Insulating end piece for one wound stator tooth of a servo motor. Heights in mm from the stack's end face, radii from the shaft axis, tooth along +Y.

- Tooth: 6 wide from y 24 to 33.3, shoe 10.4 wide, two 1.6 holes at x ±2.5, y 34.9.
- The coil is 2.9 deep at the shoe and 4.9 at the yoke.
- Two knurled pins, 1 x 8, at radius 35, 6.5 degrees either side of the tooth, end at height 11.3. A circuit board rests at height 9. Wire ends are wrapped and soldered on the pins.
- A 46 mandrel fills the bore.
- The next tooth slides past endwise; its tongue reaches 1.2 over the 15 degree joint, at radius 36.25.
- A housing rib, 2 wide, inner edge at radius 35.4, comes down to height 4.5 over one tooth.
- At that end the housing's wall surrounds the caps, at radius 37.1 at the stack and 36.85 at height 9.5.
- One piece for both ends; 720,000 a year; winding at 125 °C.

The cap must stand soldering and a 125 °C winding, and 720,000 a year calls for moulding. PPS with 40% glass does both. It parts on the face that lies on the stack.

The wire bends over a saddle 6 wide and 3.5 high, with 1 mm radii on its top edges. The coil then stands 6.4 high at the shoe and 8.4 at the yoke. A 6.5 lip and a 9 wall hold it in, and the wall carries the board.

Only a 5 mm post in the middle of the wall reaches 9. Beside it the wall drops to 6, which leaves room to wrap the wire ends round the pins. The pins' holes are 2.7 deep.

The wall is 15.8 wide, so the next tooth's tongue slides past. A groove 2.5 wide in its back takes the housing rib. Every cap has the groove, so one mould serves both ends. Two pegs, 1.5 at the root and 2.5 long, locate it.

CAD program (FreeCAD, mm):

```python
"""Tooth cap."""

import math
import FreeCAD as App
import Part
from FreeCAD import Vector

FRAME = 80
HALF = FRAME / 2
DRAFT = 1.5  # degrees, on cast walls
GUSSET_Z = -15
CLOCK_W, CLOCK_Y, CLOCK_GAP, CLOCK_PLAY = 2, 35.4, 4.5, 0.25  # a rib that clocks the stator by a groove in its top cap, and how far it ends from the stack
STACK_Z = -29
TOOTH_W = 6
SHOE_W = 10.4
SHOE_Y = 24
YOKE_Y = 33.3
PEG_D, PEG_X, PEG_Y, PEG_L, PEG_PLAY = 1.6, 2.5, 34.9, 2.5, 0.1
CAP_R, CAP_W, CAP_H, CAP_SHOULDER, CAP_POST_W, CAP_DRAFT = 36.5, 15.8, 9, 6, 5, 1  # narrow enough for the next tooth's dovetail to slide past
CAP_LIP_T, CAP_LIP_H, SADDLE_H, SADDLE_R = 0.9, 6.5, 3.5, 1
PIN_D = 1
PIN_R = 35
PIN_FROM = 3.3
PIN_ANGLE = 6.5  # 13 degrees apart on a tooth and 17 between teeth, so the board goes on only with its pairs of holes on the coils


def polar(radius, angle):
    return radius * math.cos(math.radians(angle)), radius * math.sin(math.radians(angle))


CAP_PINS = [polar(PIN_R, 90 + side * PIN_ANGLE) for side in (-1, 1)]
CAP_PEGS = [(side * PEG_X, PEG_Y) for side in (-1, 1)]


def tapered_block(width, y0, y1, height, taper):
    """Stands on z = 0, centred on x = 0, and narrows upwards on all four sides."""
    wires = []
    for z in (0, height):
        inset = z * math.tan(math.radians(taper))
        x, low, high = width / 2 - inset, y0 + inset, y1 - inset
        wires.append(Part.makePolygon([
            Vector(-x, low, z), Vector(x, low, z), Vector(x, high, z), Vector(-x, high, z), Vector(-x, low, z),
        ]))
    return Part.makeLoft(wires, True, True)


def rounded_rectangle(width, y0, y1, radius, z):
    x = width / 2
    k = radius * (1 - math.sqrt(0.5))  # from a corner's sides to the middle of its arc

    def line(a, b):
        return Part.LineSegment(Vector(*a, z), Vector(*b, z)).toShape()

    def arc(a, b, c):
        return Part.Arc(Vector(*a, z), Vector(*b, z), Vector(*c, z)).toShape()

    return Part.Wire([
        line((-x + radius, y0), (x - radius, y0)),
        arc((x - radius, y0), (x - k, y0 + k), (x, y0 + radius)),
        line((x, y0 + radius), (x, y1 - radius)),
        arc((x, y1 - radius), (x - k, y1 - k), (x - radius, y1)),
        line((x - radius, y1), (-x + radius, y1)),
        arc((-x + radius, y1), (-x + k, y1 - k), (-x, y1 - radius)),
        line((-x, y1 - radius), (-x, y0 + radius)),
        arc((-x, y0 + radius), (-x + k, y0 + k), (-x + radius, y0)),
    ])


def clock_rib(play=0):
    """On the wall above the top tooth, in the motor's coordinates; with play, its groove in a front cap."""
    z = STACK_Z + CLOCK_GAP - 4 * play
    height = GUSSET_Z + 1 - STACK_Z - CLOCK_GAP
    width, y0, radius = CLOCK_W + 2 * play, CLOCK_Y - play, CLOCK_W / 3
    y1 = y0 + 2 * CLOCK_W
    grow = height * math.tan(math.radians(DRAFT))
    return Part.makeLoft([
        rounded_rectangle(width, y0, y1, radius, z),
        rounded_rectangle(width + 2 * grow, y0 - grow, y1 + grow, radius + grow, z + height),
    ], True, True)


def make_tooth_cap():
    """Lies on the stack's end at z = 0, on two pegs: a saddle for the wire between a lip and a wall that holds two pins and the board."""
    y = YOKE_Y + 0.5
    bottom = TOOTH_W / 2
    top = bottom - SADDLE_H * math.tan(math.radians(CAP_DRAFT))
    profile = Part.makePolygon([
        Vector(-bottom, y, 0), Vector(bottom, y, 0), Vector(top, y, SADDLE_H), Vector(-top, y, SADDLE_H), Vector(-bottom, y, 0),
    ])
    saddle = Part.Face(profile).extrude(Vector(0, -(YOKE_Y - SHOE_Y + 1), 0))
    saddle = saddle.makeFillet(SADDLE_R, [
        e for e in saddle.Edges if e.CenterOfMass.z > SADDLE_H - 0.01 and e.BoundBox.YLength > 1
    ])

    lip = tapered_block(SHOE_W, SHOE_Y - CAP_LIP_T, SHOE_Y, CAP_LIP_H, CAP_DRAFT * 0.55)

    wall = tapered_block(CAP_W, YOKE_Y, YOKE_Y + CAP_R, CAP_H, CAP_DRAFT)
    wall = wall.common(Part.makeCone(CAP_R, CAP_R - CAP_H * math.tan(math.radians(CAP_DRAFT)), CAP_H))
    profile = Part.makePolygon([
        Vector(CAP_POST_W / 2 + 0.1, 0, CAP_SHOULDER),
        Vector(CAP_W, 0, CAP_SHOULDER),
        Vector(CAP_W, 0, CAP_H),
        Vector(CAP_POST_W / 2, 0, CAP_H),
        Vector(CAP_POST_W / 2 + 0.1, 0, CAP_SHOULDER),
    ])
    shoulder = Part.Face(profile).extrude(Vector(0, HALF, 0))
    wall = wall.cut(shoulder).cut(shoulder.mirror(Vector(0, 0, 0), Vector(1, 0, 0)))

    pegs = [
        Part.makeCone((PEG_D - PEG_PLAY) / 2 - 0.05, (PEG_D - PEG_PLAY) / 2, PEG_L, Vector(x, y, -PEG_L))
        for x, y in CAP_PEGS
    ]
    cap = saddle.multiFuse([lip, wall] + pegs).removeSplitter()

    cap = cap.cut(clock_rib(CLOCK_PLAY).translated(Vector(0, 0, -STACK_Z)))
    for x, y in CAP_PINS:
        cap = cap.cut(Part.makeCylinder(PIN_D / 2, CAP_SHOULDER, Vector(x, y, PIN_FROM)))
    return cap.removeSplitter()


result = make_tooth_cap()
Part.show(result)
```
